The last gear of a pallet truck's drive turns the wheel hub and also carries one of the wheel's bearings. Stations run from the tread's middle toward the motor: a 13-tooth pinion (module 1.5, 20°, shift +0.45), 48 mm off the axis, has teeth from -46 to -20 and turns 5.92 times as fast; a bearing, 130 mm bore and 18 mm wide, sits at -42 to -24 with its inner ring turning; a V-ring for a 160 mm seat fills -23 to -15; the hub seats at -8 with a 151 mm H7 bore and six M6 screws on a 178 mm circle, reaching to -14. Inside stand fixed parts of 51 mm radius up to -19, then 64 mm; the rim outside leaves 196 mm. Torque is 134 N m rated and 335 N m peak, in grease; 1,000 a year.

The pinion and the ratio settle 77 internal teeth, and (77 - 13)/2 × 1.5 gives the 48 mm centres. The peak tooth force is 335 / 0.05775 = 5,800 N.

- 42CrMo4 is turned from a ring of tube and broached, then the teeth are induction hardened. Rated flank stress is about 1,000 MPa on 22 mm of face. The roots are rounded to 0.45 mm.
- The bearing sits directly around the teeth, with 4.7 mm between root and seat. On so thin a sleeve, under a turning load, it must not creep, so the seat is ground to 130.04 mm.
- A 151.04 mm spigot centres the gear in the hub. The 190 mm flange, 7 mm thick, gives the screws 6 mm of thread and clears the rim.
- Behind the teeth the bore opens from 133 to 145 mm, around the fixed parts.

CAD program (FreeCAD, mm):

```python
"""Ring gear. Internal gear; a wheel bearing sits round its teeth, the V-ring on its drum, and its spigot in the hub."""

import FreeCAD as App
import Part
from FreeCAD import Vector
from math import acos, cos, degrees, pi, radians, sin, sqrt, tan

PRESSURE_ANGLE = 20
SHIFT = 0.45
BACKLASH = 0.08
SLOW_MODULE = 1.5
RING_TEETH = 77
RING_BEARING = (130, 165, 18)
WHEEL_SEAL = (160, 173, 8)
RING_BEARING_Z = -42
WHEEL_SEAL_Z = -23
HUB_Z = (-8, 41)
HUB_MOUTH_D = 151
RING_SPIGOT_PRESS = 0.04
WHEEL_SCREW_R, WHEEL_SCREWS = 89, 6
RING_Z, RING_TIP_D, RING_SHOULDER_D, RING_FLANGE_D, RING_RECESS_D = (-42, -20), 114.4, 137, 190, (133, 145)
RING_PRESS, RING_ROOT_R = 0.04, 0.3 * SLOW_MODULE  # the bearing's seat is a thin sleeve under a turning load, so it is tighter than a solid shaft's
RING_SEAT_D, RING_SPIGOT_D = RING_BEARING[0] + RING_PRESS, HUB_MOUTH_D + RING_SPIGOT_PRESS
RING_SHOULDER_Z, RING_FLANGE_Z, RING_END = RING_BEARING_Z + RING_BEARING[2], WHEEL_SEAL_Z + WHEEL_SEAL[2], HUB_Z[0] + 4
RING_OUTSIDE = [(RING_SEAT_D, RING_Z[0], 1), (RING_SEAT_D, RING_SHOULDER_Z), (RING_SHOULDER_D, RING_SHOULDER_Z), (RING_SHOULDER_D, RING_SHOULDER_Z + 2),
                (WHEEL_SEAL[0], RING_SHOULDER_Z + 2, 0.8), (WHEEL_SEAL[0], RING_FLANGE_Z), (RING_FLANGE_D, RING_FLANGE_Z, 0.5), (RING_FLANGE_D, HUB_Z[0], 0.5),
                (RING_SPIGOT_D, HUB_Z[0]), (RING_SPIGOT_D, RING_END, 0.5)]
RING_INSIDE = [(RING_TIP_D, RING_Z[0], 0.5), (RING_TIP_D, RING_Z[1], 0.5), (RING_RECESS_D[0], RING_Z[1]), (RING_RECESS_D[1], RING_FLANGE_Z + 1), (RING_RECESS_D[1], RING_END, 0.5)]


def polar(r, angle):
    return Vector(r * cos(radians(angle)), r * sin(radians(angle)), 0)


def places(r, angles):
    return [polar(r, a) for a in angles]


RING_BOLTS = places(WHEEL_SCREW_R, [k * 360 / WHEEL_SCREWS for k in range(WHEEL_SCREWS)])


def chamfered(outline):
    """The corners (diameter, z) of a closed turned outline, each chamfer replaced by its two ends."""
    corners = []
    for before, here, after in zip(outline[-1:] + outline, outline, outline[1:] + outline):
        if len(here) == 2:
            corners.append(here)
            continue
        for other in (before, after):
            way = Vector((other[0] - here[0]) / 2, other[1] - here[1], 0).normalize() * here[2]
            corners.append((here[0] + 2 * way.x, here[1] + way.y))
    return corners


def half_section(outside, inside):
    """The face to revolve about z. Both outlines run toward +z."""
    points = [Vector(d / 2, 0, z) for d, z in chamfered(outside + inside[::-1])]
    return Part.Face(Part.makePolygon(points + points[:1]))


def tooth_flank(module, teeth, shift, thinning, root_d, tip_d, steps=6):
    """Points (radius, degrees from the tooth's middle) of an involute flank, from root to tip."""
    involute = lambda a: tan(a) - a
    alpha = radians(PRESSURE_ANGLE)
    base = module * teeth / 2 * cos(alpha)
    half = (module * (pi / 2 + 2 * shift * tan(alpha)) - thinning) / (module * teeth) + involute(alpha)
    first = max(base, root_d / 2)
    radii = [first + (tip_d / 2 - first) * (k / steps) ** 1.5 for k in range(steps + 1)]
    return [(r, degrees(half - involute(acos(base / r)))) for r in radii]


def spline(points):
    curve = Part.BSplineCurve()
    curve.interpolate(points)
    return curve.toShape()


def arc(*points):
    return Part.Arc(*points).toShape()


def tangent_arc(start, tangent, end):
    """The arc from start to end that leaves start along the unit vector tangent."""
    chord = end - start
    way = (tangent + chord / chord.Length).normalize()
    middle = start + way * (chord.Length / (2 * way.dot(tangent)))
    return arc(start, middle, end)


def toothed(module, teeth, shift, thinning, root_d, tip_d, tip_r, z=0):
    """The outline of a spur gear, with one tooth on +x; tip_r rounds the corners of the tips."""
    base = module * teeth / 2 * cos(radians(PRESSURE_ANGLE))
    flank_end = Vector(base, sqrt((tip_d / 2 - tip_r) ** 2 - base ** 2) + tip_r, 0).Length
    flank, step = tooth_flank(module, teeth, shift, thinning, root_d, 2 * flank_end), 360 / teeth
    land = tooth_flank(module, teeth, shift, thinning, root_d, tip_d - 2 * tip_r)[-1][1] - degrees(tip_r / base)
    edges = []
    for k in range(teeth):
        rising, falling = ([polar(r, k * step + side * a) for r, a in flank] for side in (-1, 1))
        feet = [polar(root_d / 2, k * step + a) for a in (flank[0][1], step / 2, step - flank[0][1])]
        tip = [polar(tip_d / 2, k * step + a) for a in (-land, 0, land)]
        edges += [spline(rising),
                  tangent_arc(tip[0], polar(1, k * step - land - 90), rising[-1]),
                  arc(*tip),
                  tangent_arc(tip[2], polar(1, k * step + land + 90), falling[-1]),
                  spline(falling[::-1]),
                  arc(*feet)]
    return Part.Face(Part.Wire(edges)).translated(Vector(0, 0, z))


RING_ROOT_D = SLOW_MODULE * (RING_TEETH + 2.5 + 2 * SHIFT)
RING_SPACES = (SLOW_MODULE, RING_TEETH, SHIFT, -BACKLASH, RING_TIP_D - 0.4, RING_ROOT_D, RING_ROOT_R)  # the broach's outline; its rounded tips cut the roots

ring = half_section(RING_OUTSIDE, RING_INSIDE).revolve(Vector(0, 0, 0), Vector(0, 0, 1), 360)
ring = ring.cut(toothed(*RING_SPACES, z=RING_Z[0]).extrude(Vector(0, 0, RING_Z[1] - RING_Z[0])))
for bolt in RING_BOLTS:
    ring = ring.cut(Part.makeCylinder(6 / 2, RING_END - RING_Z[0], bolt + Vector(0, 0, RING_Z[0])))

result = ring
Part.show(result)
```
